- Carries the cylinder and guides the bolt in a folding lock's steel box; takes none of the pull.
- Datum: key's axis, along y; x right, z up.
- Box inside: y ±16.5, z -13.5 to 15.5, edges R5. Free from x = -12.85 to 25. From there stands the keeper, a 3.5 mm plate that this part must shut in.
- Cup: 18 mm, y = 0.5 to 14, turns 95°. Under it a 4 mm peg, 1.5 long, at radius 5.5, above the axis; opposite, a 4.7 mm crank pin, 5.1 long, at radius 6, drives the bolt.
- Roller, 3.5 mm, in the cup's top: locks with its centre at radius 8.75.
- Guard disc, 18 mm, y = 14.2 to 15.4, pushed outward by 4 N.
- Bolt: 5 mm thick about y = -2.15, z = -13.2 to -0.5, slides 8.8 mm along x.
- Plate, 27 x 3.5 mm, from x = 15.5. Tongue, 24 x 5.5 mm, from below at x = 22. Round its tip a 1.2 mm wire clip, whose leg tips close inward when the tongue leaves.
- Key torque 1.5 N m.
- Wet; 100,000 a year.

So many seats in one small body, with no pull to carry, call for die-cast zinc. It parts through the key's axis, and a slide forms the bore.

The bore is 18.25 mm at its floor, which leaves the cup 0.25 mm of play between two castings. A vee groove above takes the roller. Its sloping flank pushes the roller back in when the key turns. An arc in the floor stops the peg both ways; 1.5 N m at 5.5 mm is 270 N.

Below runs a 5.5 mm channel for the bolt, open to the bore for the crank pin. At the right a fork takes plate, tongue and clip, and bears on the box together with two ribs. It ends 0.1 mm short of the keeper, and so shuts it in. Kerbs 1.2 mm high in the clip's slot catch its tips when the tongue is out, so that it stays seated.

Three lugs, staked from the barrel's rim, hold the guard disc down without a screw. Most walls are near 2.2 mm, and a 3 mm hole drains the bore.

The part in FreeCAD (millimetres):

```python
"""Housing. As staked: three lugs, pushed in from the barrel's rim, hold the drill guard down on the sprung stack."""

from math import atan2, copysign, cos, degrees, radians, sin, tan

import FreeCAD as App
import Part
from FreeCAD import Vector

GAP, FIT = 0.1, 0.25  # FIT: the play beside a cast, drawn or moulded face
DRAFT, BORE_DRAFT = 1, 0.55
BARS = 6
BAR_T = 5.5
LAYER, STACK_X = 8.6, 0.5  # pitch of the bars, and middle of their stack
END_R = 14
EDGE_WALL = 2
BAR_X = [STACK_X + (k - (BARS - 1) / 2) * LAYER for k in range(BARS)]
EYE_R = END_R - EDGE_WALL
STEEL_GAP = LAYER - BAR_T
ARMOUR_T, ARMOUR_R, ARMOUR_Y, ARMOUR_END, ARMOUR_FOOT, ARMOUR_TOP = 2.5, 7.5, 19, 33, -16, 18
PLUG_L = 14
FLANGE_T = 2
PLATE_T = 3.5
BRIDGE_W = 27
CLIP_D = 1.2
CLIP_TIP = 5
HUMP_Z = 4.5  # the humps in its legs
CLIP_FLARE, KERB_W, KERB_H = 40, 0.6, 1.2  # the angle of its tips, and the housing's kerbs that they stand behind
FLOOR_Z = ARMOUR_FOOT + ARMOUR_T
ROOF_Z = ARMOUR_TOP - ARMOUR_T
INSIDE_Y, GATE_W, GATE_L = ARMOUR_Y - ARMOUR_T - FIT, BAR_T + 2 * FIT, 2 * (EYE_R + FIT)
LUG_X, BRIDGE_X, KEEPER_X = BAR_X[0] - BAR_T / 2 - STEEL_GAP, BAR_X[-1] - GATE_W / 2 - PLATE_T, BAR_X[-1] + GATE_W / 2
MOUTH_X = LUG_X + FLANGE_T + GAP
PLUG_END = LUG_X + PLUG_L
CUP_Y = 0.5
CUP_D = 18
CUP_BASE = 1.7
CUP_PLAY = 0.25
BARREL_D = 23
DISC_D, DISC_T, SPACER_T, GUARD_T, SMALL_R = 14, 0.8, 0.6, 1.2, 0.4
LEAF_H = 0.8
CODE = (0, 3, 1, 4, 2, 3, 1, 0)
CUP_TURN = 95
SIDEBAR_D = 3.5
FLANK = 40
PEG_R, PEG_D, PEG_L, PEG_SHORT = 5.5, 4, 1.5, 2  # the cup's stop; its groove is wider than it, and so PEG_SHORT degrees shorter
BOLT_T = 5
BOLT_PLAY = 0.15
NOSE_Z = -4.5
NOSE_H = 8
ZINC_WALL, ZINC_BACK, ZINC_RIBS, DRAIN_D = 2.2, 4, (-9, 3), 3
STAKE_L, STAKE_W, STAKE_R, DENT_R = 1.2, 3, 8.8, 11  # the housing's staked lugs, and the dents behind them
DISC_PITCH, BOLT_Y, SIDEBAR_R = DISC_T + SPACER_T, CUP_Y - BOLT_PLAY - BOLT_T / 2, (DISC_D + SIDEBAR_D) / 2
STACK_L = len(CODE) * DISC_PITCH
CUP_L = CUP_BASE + STACK_L + LEAF_H - 2 * GAP
CYLINDER = App.Placement(Vector(0, CUP_Y, 0), App.Rotation(Vector(0, 1, 1), 180))  # under the cup, as seen from the key
ORIGIN, X, Y, Z = Vector(0, 0, 0), Vector(1, 0, 0), Vector(0, 1, 0), Vector(0, 0, 1)


def on_cylinder(shapes):
    """Shapes drawn about the cylinder's axis as z, put in their place."""
    placed = Part.makeCompound(shapes)
    placed.Placement = CYLINDER
    return placed


def prism(points, direction):
    """A closed polygon, extruded."""
    return Part.Face(Part.makePolygon(points + points[:1])).extrude(direction)


def drafted(corners, height, draft):
    """A prism on the XY plane whose walls lean inward by draft. Its corners are (x, y, radius), counterclockwise."""
    points = [Vector(x, y, 0) for x, y, _ in corners]
    lean = abs(height) * tan(radians(draft))
    foot, top, rounds = [], [], []
    for k, point in enumerate(points):
        before = (point - points[k - 1]).normalize()
        after = (points[(k + 1) % len(points)] - point).normalize()
        turn = atan2(before.cross(after).z, before.dot(after))
        radius = copysign(corners[k][2], turn)  # negative in an inside corner
        n1, n2 = before.cross(Z), after.cross(Z)
        centre = point - before * (radius * tan(turn / 2)) - n1 * radius
        normals = (n1, (n1 + n2).normalize(), n2)
        foot.append([centre + n * radius for n in normals])
        top.append([centre + n * (radius - lean) + Z * height for n in normals])
        rounds.append((centre, turn))

    faces = []
    for ring in (foot, top):
        edges = []
        for k, (start, middle, end) in enumerate(ring):
            edges.append(Part.LineSegment(ring[k - 1][2], start).toShape())
            edges.append(Part.Arc(start, middle, end).toShape())
        faces.append(Part.Face(Part.Wire(edges)))
    for k, (centre, turn) in enumerate(rounds):
        wall = [foot[k - 1][2], foot[k][0], top[k][0], top[k - 1][2], foot[k - 1][2]]
        faces.append(Part.Face(Part.makePolygon(wall)))
        side = Part.LineSegment(foot[k][0], top[k][0]).toShape()
        faces.extend(side.revolve(centre, Z * copysign(1, turn), degrees(abs(turn))).Faces)
    return Part.makeSolid(Part.makeShell(faces))


def armour_form(inset):
    """The drawn box, filled; its mouth is toward -x."""
    box = Part.makeBox(
        ARMOUR_END - inset - MOUTH_X,
        2 * (ARMOUR_Y - inset),
        ARMOUR_TOP - ARMOUR_FOOT - 2 * inset,
        Vector(MOUTH_X, inset - ARMOUR_Y, ARMOUR_FOOT + inset),
    )
    return box.makeFillet(ARMOUR_R - inset, [e for e in box.Edges if e.CenterOfMass.x > MOUTH_X + GAP])


def vee(r):
    """A round-rooted seat for the sidebar at radius r on +y; it opens inward."""
    apex, depth = r + SIDEBAR_D / 2 / sin(radians(FLANK)), SIDEBAR_D + SMALL_R
    half = depth * tan(radians(FLANK))
    return [(-half, apex - depth, SMALL_R), (half, apex - depth, SMALL_R), (0, apex, (SIDEBAR_D - GAP) / 2)]


def cylinder_bore():
    """The cup's seat in the housing, with the groove for the sidebar, and an arc in its floor whose ends stop the cup's peg."""
    seat_r = (CUP_D + CUP_PLAY) / 2
    seat = Part.makeCone(seat_r, seat_r + ARMOUR_Y * tan(radians(BORE_DRAFT)), ARMOUR_Y)
    groove = drafted(vee(SIDEBAR_R + GAP), ARMOUR_Y, -BORE_DRAFT)

    turn = CUP_TURN - PEG_SHORT
    end_r, depth = (PEG_D + 3 * GAP) / 2, PEG_L + FIT
    floor_r = end_r - depth * tan(radians(BORE_DRAFT))
    section = [
        Vector(PEG_R - end_r, 0, 0),
        Vector(PEG_R + end_r, 0, 0),
        Vector(PEG_R + floor_r, 0, -depth),
        Vector(PEG_R - floor_r, 0, -depth),
    ]
    arc = Part.Face(Part.makePolygon(section + section[:1])).revolve(ORIGIN, Z, turn)
    end = Part.makeCone(floor_r, end_r, depth, Vector(PEG_R, 0, -depth), Z, 180)
    ends = [end.rotated(Vector(PEG_R, 0, 0), Z, 180), end.rotated(ORIGIN, Z, turn)]
    stop = arc.multiFuse(ends).rotated(ORIGIN, Z, 90 - turn / 2)
    return on_cylinder([seat.fuse(groove).fuse(stop).removeSplitter()])


def clip_slot():
    """Its floor rises to a kerb on each side of the tongue. With the tongue out, the clip's tips close on the kerbs, which keep it seated."""
    flare = radians(CLIP_FLARE)
    floor, run = HUMP_Z - CLIP_TIP * cos(flare) - CLIP_D / 2, KERB_H * tan(flare)
    foot = (CLIP_D + 3 * GAP) / 2
    top = foot + ROOF_Z * tan(radians(BORE_DRAFT))
    x = BAR_X[-1]
    slot = prism(
        [
            Vector(x - foot, -ARMOUR_Y, floor),
            Vector(x + foot, -ARMOUR_Y, floor),
            Vector(x + top, -ARMOUR_Y, floor + ROOF_Z),
            Vector(x - top, -ARMOUR_Y, floor + ROOF_Z),
        ],
        Y * (2 * ARMOUR_Y),
    )
    kerb = GATE_L / 2 + KERB_W
    kerbs = prism(
        [
            Vector(x - CLIP_D, -kerb - run, floor),
            Vector(x - CLIP_D, kerb + run, floor),
            Vector(x - CLIP_D, kerb, floor + KERB_H),
            Vector(x - CLIP_D, -kerb, floor + KERB_H),
        ],
        X * (2 * CLIP_D),
    )
    return slot.cut(kerbs)


def housing_casting():
    """Holds the cylinder and guides the bolt. Its fork takes bridge, tongue and clip, and shuts the keeper in; fork and ribs bear on the armour."""
    rear, fork, end = PLUG_END + FIT, BRIDGE_X - GAP - ZINC_WALL, KEEPER_X - GAP
    length = fork + ZINC_WALL / 2 - rear
    channel_w, channel_top = BOLT_T + 2 * FIT, NOSE_Z + NOSE_H / 2 + FIT

    back, front = CUP_Y - PEG_L - ZINC_BACK / 2, CUP_Y - PEG_L + ZINC_BACK / 2
    near, far, bridge_y = BRIDGE_X - GAP, BRIDGE_X + PLATE_T + GAP, BRIDGE_W / 2 + FIT
    plan = [(rear, back)]
    for x in ZINC_RIBS:
        left, right = x - ZINC_WALL / 2, x + ZINC_WALL / 2
        plan += [(left, back), (left, -INSIDE_Y), (right, -INSIDE_Y), (right, back)]
    plan += [
        (fork, back),
        (fork, -INSIDE_Y),
        (end, -INSIDE_Y),
        (end, -GATE_L / 2),
        (far, -GATE_L / 2),
        (far, -bridge_y),
        (near, -bridge_y),
        (near, bridge_y),
        (far, bridge_y),
        (far, GATE_L / 2),
        (end, GATE_L / 2),
        (end, INSIDE_Y),
        (fork, INSIDE_Y),
        (fork, front),
        (rear, front),
    ]
    plan = [(x, y, SMALL_R) for x, y in plan]
    housing = drafted(plan, ROOF_Z, DRAFT).fuse(drafted(plan, -ROOF_Z, DRAFT))

    guide_y = channel_w / 2 + ZINC_WALL
    guide = [
        (rear, BOLT_Y - guide_y, SMALL_R),
        (rear + length, BOLT_Y - guide_y, SMALL_R),
        (rear + length, BOLT_Y + guide_y, SMALL_R),
        (rear, BOLT_Y + guide_y, SMALL_R),
    ]
    for height in (FLOOR_Z, channel_top + ZINC_WALL):
        housing = housing.fuse(drafted(guide, height, DRAFT))

    for z, r in ((0, BARREL_D / 2), (SIDEBAR_R, SIDEBAR_D / 2 + ZINC_WALL)):
        housing = housing.fuse(Part.makeCylinder(r, INSIDE_Y - CUP_Y, Vector(0, CUP_Y, z), Y))

    housing = housing.removeSplitter().common(armour_form(ARMOUR_T + FIT)).cut(cylinder_bore())

    drain = Part.makeCone(
        DRAIN_D / 2,
        DRAIN_D / 2 - FLOOR_Z * tan(radians(DRAFT)),
        -FLOOR_Z,
        Vector(0, CUP_Y + CUP_L / 2, 0),
        Vector(0, 0, -1),
    )

    top = channel_w / 2
    foot = top - ARMOUR_FOOT * tan(radians(BORE_DRAFT))
    channel = prism(
        [
            Vector(-KEEPER_X, BOLT_Y - top, channel_top),
            Vector(-KEEPER_X, BOLT_Y + top, channel_top),
            Vector(-KEEPER_X, BOLT_Y + foot, channel_top + ARMOUR_FOOT),
            Vector(-KEEPER_X, BOLT_Y - foot, channel_top + ARMOUR_FOOT),
        ],
        X * (2 * KEEPER_X),
    )
    return housing.cut(drain).cut(channel).cut(clip_slot())


guard_top = CUP_BASE + STACK_L + LEAF_H + GUARD_T
stake_h = INSIDE_Y - CUP_Y - guard_top


def stakes(r):
    """Three blocks on the guard, at radius r."""
    block = Part.makeBox(STAKE_L, STAKE_W, stake_h, Vector(r - STAKE_L / 2, -STAKE_W / 2, guard_top))
    return on_cylinder([block.rotated(ORIGIN, Z, angle) for angle in (-90, 30, 150)])


lugs = stakes(STAKE_R)
dents = stakes(DENT_R)

result = housing_casting().fuse(lugs).cut(dents).removeSplitter()
Part.show(result)
```
